Our delivery drone needs a carton to go with each craft, 50 a year.

It is lowered into a chute that is 326 × 266 mm inside, and must slide through freely. The length is set at 320 mm, the width at 260 and the height at 200, to suit the couriers' size class (three sides together below 800 mm). In flight it rests on two ledges, each reaching 24 mm under one of the 260 mm wide ends; nothing supports the middle. Contents bring it to 5 kg, and a hard gust can triple that load. After landing it falls about 80 mm onto level ground.

An optical sensor looks at the middle of one end, 48 mm above the bottom, to tell whether the carton is there. The customer opens it by hand. It should arrive flat, and nothing may stick out to catch in the chute.

The outside is settled, so the question is how to fold it. I use 1.5 mm white board, cut as one blank by laser, which at 50 a year saves a cutting die. White also returns the sensor's light well.

Bottom, both ends and lid form one band along the length. The ends therefore stand directly on the bottom's folds, just where the ledges carry. The two long sides, 200 mm high, stand on edge between the ledges and keep the bottom's long edges from sagging over the unsupported middle. Across the 260 mm between them the bottom is a single layer of board, and still bows down under heavy contents; with about 80 mm of air beneath, it touches nothing.

The sides are glued to the ends by 25 mm tabs. These lie inside, so the outer faces stay smooth and the carton keeps its 3 mm of play all round in the chute. The lid closes with a 25 mm flap tucked in behind one end, and opens without a knife.

At three times the weight, with the contents centred, each ledge carries about 75 N over a strip 24 mm wide, a light pressure for board.

CAD program (build123d, mm):

```python
"""Parcel box. A plain size 80 carton of one folded blank: bottom, ends and lid are a band; the sides are glued to the ends by tabs."""

from build123d import *

def strip(points, thickness, radius):
    """The section of bent sheet: its outside runs through the points, its board lies to their left, and radius is the inner one."""
    points = [Vector(p) for p in points]
    ways = [(b - a).normalized() for a, b in zip(points, points[1:])]
    lefts = [Vector(-way.Y, way.X) for way in ways]
    other = [p + (a + b) * (thickness / (1 + a.dot(b))) for p, a, b in zip(points, lefts[:1] + lefts, lefts + lefts[-1:])]
    with BuildSketch() as section:
        Polygon(*points, *other[::-1], align=None)
        for k, (a, b) in enumerate(zip(ways, ways[1:]), 1):
            outer, inner = (points[k], other[k]) if a.cross(b).Z > 0 else (other[k], points[k])
            fillet(section.vertices().sort_by_distance(outer)[0], radius + thickness)
            fillet(section.vertices().sort_by_distance(inner)[0], radius)
    return section.sketch


GLUE_GAP = 0.1
PARCEL = (320, 260, 200)
CARD = 1.5
PARCEL_TAB = 25

x, y, high = PARCEL[0] / 2, PARCEL[1] / 2, PARCEL[2]
inside, bend, tuck = x - CARD - GLUE_GAP, 2 * CARD, high - PARCEL_TAB
band = strip([(-x, high - 1), (-x, 0), (x, 0), (x, high), (-inside, high), (-inside, tuck)], CARD, CARD)
sides = strip([(-y, high), (-y, 0), (y, 0), (y, high)], CARD, CARD)
tabs = strip([(inside, y - PARCEL_TAB), (inside, y), (-inside, y), (-inside, y - PARCEL_TAB)], CARD, CARD)
with BuildPart() as box:
    extrude(Plane.YZ * sides, amount=inside - bend, both=True)
    extrude(Plane.XZ * band, amount=y - bend, both=True)
    for turn in (0, 180):
        extrude(Pos(0, 0, 2 * bend) * Rot(0, 0, turn) * tabs, amount=tuck - 3 * bend, dir=(0, 0, 1))

result = box.part
```
